The top plate of a microscope's stage carries the slide front to back. Heights are from the underside of the fixed plate below, places from the optical axis with the stage centred.

- Fixed plate: 132 mm long, 6 mm thick, 60 degree flanks widening upward from 85.8 to 92.3 mm. Travel is 38 mm forward and 12 mm back.
- Slide: lies at 17 mm.
- Cross carriage: T-shaped, from 70 mm right to 58 mm left; it moves 68 mm right and 8 mm left. Its foot is 54.5 to 72 mm back, at 9 to 12.5 mm; its neck is 57 to 69 mm back.
- The carriage's pinion: 15 mm across, 48 mm back, 60 mm right, on a 5 mm shaft that ends at 15.1 mm.
- Condenser: stands up through the plate, 28.5 mm across at 6 mm height.
- Stops: an M3 screw stands up from the fixed plate to 8 mm, 32 mm left of the axis. A groove under the carriage's foot, 59.5 mm back, takes an M3 screw from this plate, 21 mm right.
- Knob block: bears the knobs' shafts and hangs under the plate on two M3 screws, 35 and 61.5 mm back, 63 mm right.
- Slide holder: screwed on the carriage; its rear edge, 70 mm back, carries the vernier of the cross scale.

Neither axis may shake. A hand presses with 20 N. Oil and ethanol get on it. Volume: 3,000 a year.

Two straight ways cross in this plate, one above the other, and both are open at their ends. It is a length of aluminium extrusion, milled all over its working faces and hard anodised because both ways slide.

The 16 mm of thickness are used up: 5.05 mm for the dovetail, 2.9 mm of web, 3.6 mm for the carriage's foot and 4.45 mm for the lips that hold it down. At 140 mm wide, the plate still guides 60 mm of the carriage at its far right.

The light opening is 80 x 34 mm. At both ends of the travel the condenser clears it by about 0.8 mm. It could hardly be longer, as only 1.1 mm separates it from the cross slot.

The ways have 0.05 mm of play on each side, 0.1 mm in all. Two spring plungers from the left and three from the rear push it to one side. A 16.5 mm pocket opens into the cross slot for the pinion, and a 5.1 mm hole above guides its shaft. Millimetre scales are engraved on top.

CAD program (FreeCAD, mm):

```python
"""Y plate."""

import FreeCAD as App
import Part
from FreeCAD import Vector
from math import radians, tan

UP = Vector(0, 0, 1)
FRONT = Vector(-1, 0, 0)
RIGHT = Vector(0, -1, 0)
COARSE = {2: 0.4, 2.5: 0.45, 3: 0.5, 4: 0.7, 5: 0.8, 6: 1}  # ISO metric pitches
MODULE = 0.5
PLAY = 0.05
FLANK = tan(radians(30))


def block(x0, x1, y0, y1, z0, z1):
    return Part.makeBox(x1 - x0, y1 - y0, z1 - z0, Vector(x0, y0, z0))


def rod(at, along, d, length):
    return Part.makeCylinder(d / 2, length, Vector(*at), along)


def slot(a, b, width, z0, z1):
    a, b = Vector(*a, z0), Vector(*b, z0)
    end = (b - a).normalize() * (width / 2)
    side = UP.cross(end)
    edges = [
        Part.LineSegment(a - side, b - side).toShape(),
        Part.Arc(b - side, b + end, b + side).toShape(),
        Part.LineSegment(b + side, a + side).toShape(),
        Part.Arc(a + side, a - end, a - side).toShape(),
    ]
    return Part.Face(Part.Wire(edges)).extrude(UP * (z1 - z0))


def drilled(at, along, d, depth):
    """A hole with a flat end, begun 1 mm outside the face."""
    return rod(Vector(*at) - along, along, d, depth + 1)


def tapped(at, along, m, depth):
    """A blind thread that ends in the drill's point."""
    core, deep = m - COARSE[m], depth + 2 * COARSE[m]
    at = Vector(*at)
    pilot = rod(at + along * depth, along, core, deep - depth)
    point = Part.makeCone(core / 2, 0, 0.3 * core, at + along * deep, along)
    return drilled(at, along, m, depth).fuse(pilot).fuse(point)


def tick(a, b, depth=0.15):
    """An engraved V line from a to b, on a face that looks up."""
    a, b = Vector(*a), Vector(*b)
    way = b - a
    side = UP.cross(way).normalize() * (2 * depth)
    corners = [a - UP * depth, a + side + UP * depth, a - side + UP * depth]
    return Part.Face(Part.makePolygon([*corners, corners[0]])).extrude(way)


STAGE_Z = 164.5  # underside of the fixed plate
STAGE_T = 6
STAGE_TOP, STAGE_X, STAGE_Y, PLATE_Z, STAGE_NECK = 181.5, (-53, 79), 70, STAGE_Z + 1, 43.5
WAY_Z, X_RANGE, Y_RANGE = STAGE_Z + STAGE_T + PLAY, (-68, 8), (-38, 12)
DRIVE, DRIVE_TEETH = (48, -60), 28
DRIVE_R = MODULE * DRIVE_TEETH / 2
way_y = lambda z: STAGE_NECK + (z - PLATE_Z) * FLANK
Y_WAY = [(way_y(PLATE_Z + 0.5) + PLAY, PLATE_Z - 1), (way_y(PLATE_Z + 0.5) + PLAY, PLATE_Z + 0.5), (way_y(WAY_Z) + PLAY, WAY_Z)]
Y_WAY += [(-y, z) for y, z in reversed(Y_WAY)]
LEDGE_X, LEDGE_Z = 82.5, 177.5  # the rear edge of the top stands out
STAGE_OPENING = ((-10, 0), (36, 0), 34)
X_NECK = (57, 69)
X_FOOT = (DRIVE[0] + DRIVE_R - MODULE, 72)
X_Z = (173.5, 177)
X_SLOT = (X_FOOT[0] - 0.4, X_FOOT[1] + 0.4, X_Z[0] - PLAY, X_Z[1] + PLAY)
X_STOP = drilled((59.5, -21, WAY_Z), UP, 3, X_SLOT[2] - WAY_Z)
Y_STOP = (0, 32)
STOP_W, STOP_DEPTH = 3.2, 2.5
Y_STOP_SLOT = [(Y_STOP[0] - t + s * 0.1, Y_STOP[1]) for t, s in zip(Y_RANGE, (-1, 1))]
Y_TICKS = [((x, -STAGE_Y), (x, -STAGE_Y + (5 if x % 5 == 0 else 3))) for x in range(-35, 26)]
HOLDER_BACK, X_INDEX = 70, 18  # the X scale lies behind the holder, whose rear edge carries its vernier
X_TICKS = [((HOLDER_BACK, y), (HOLDER_BACK + (5 if y % 5 == 0 else 3), y)) for y in range(X_INDEX + X_RANGE[0], X_INDEX + X_RANGE[1] + 10)]
BLOCK_HOLES = [tapped((x, -63, PLATE_Z), UP, 3, 4.8) for x in (35, 61.5)]
PINION_ROOM = 16.5
PILOT_D = 5.1
PILOT_TOP = 180
X_PLUNGERS = [drilled((STAGE_X[1], y, sum(X_Z) / 2), FRONT, 3, STAGE_X[1] - X_SLOT[1]) for y in (-56, -36, -16)]
Y_PLUNGERS = [drilled((x, STAGE_Y, PLATE_Z + 3), RIGHT, 4, STAGE_Y - STAGE_NECK - 1) for x in (5, 55)]
Y_PLATE_HOLES = [X_STOP, *BLOCK_HOLES, *X_PLUNGERS, *Y_PLUNGERS]

plate = block(STAGE_X[0], LEDGE_X, -STAGE_Y, STAGE_Y, PLATE_Z, STAGE_TOP)
for x, radius in ((STAGE_X[0], 6), (LEDGE_X, 1)):
    corners = [
        e for e in plate.Edges
        if abs(e.CenterOfMass.x - x) < 1e-4
        and abs(abs(e.CenterOfMass.y) - STAGE_Y) < 1e-4
        and abs(e.BoundBox.ZLength - (STAGE_TOP - PLATE_Z)) < 1e-3
    ]
    plate = plate.makeFillet(radius, corners)

way = Part.Face(Part.makePolygon([Vector(-60, y, z) for y, z in [*Y_WAY, Y_WAY[0]]])).extrude(Vector(150, 0, 0))
plate = plate.cut(way)
plate = plate.cut(block(STAGE_X[1], LEDGE_X + 1, -80, 80, PLATE_Z - 1, LEDGE_Z))
plate = plate.cut(slot(*STAGE_OPENING, PLATE_Z, STAGE_TOP))
plate = plate.cut(block(*X_SLOT[:2], -80, 80, *X_SLOT[2:]))
plate = plate.cut(block(X_NECK[0] - PLAY, X_NECK[1] + PLAY, -80, 80, X_Z[0], STAGE_TOP))
plate = plate.cut(rod((*DRIVE, PLATE_Z), UP, PINION_ROOM, X_SLOT[3] - PLATE_Z))
plate = plate.cut(rod((*DRIVE, PLATE_Z), UP, PILOT_D, PILOT_TOP - PLATE_Z))
plate = plate.cut(slot(*Y_STOP_SLOT, STOP_W, WAY_Z, WAY_Z + STOP_DEPTH))
for hole in Y_PLATE_HOLES:
    plate = plate.cut(hole)
plate = plate.removeSplitter()
plate = plate.cut([tick((*a, STAGE_TOP), (*b, STAGE_TOP)) for a, b in Y_TICKS + X_TICKS])

result = plate.removeSplitter()
Part.show(result)
```
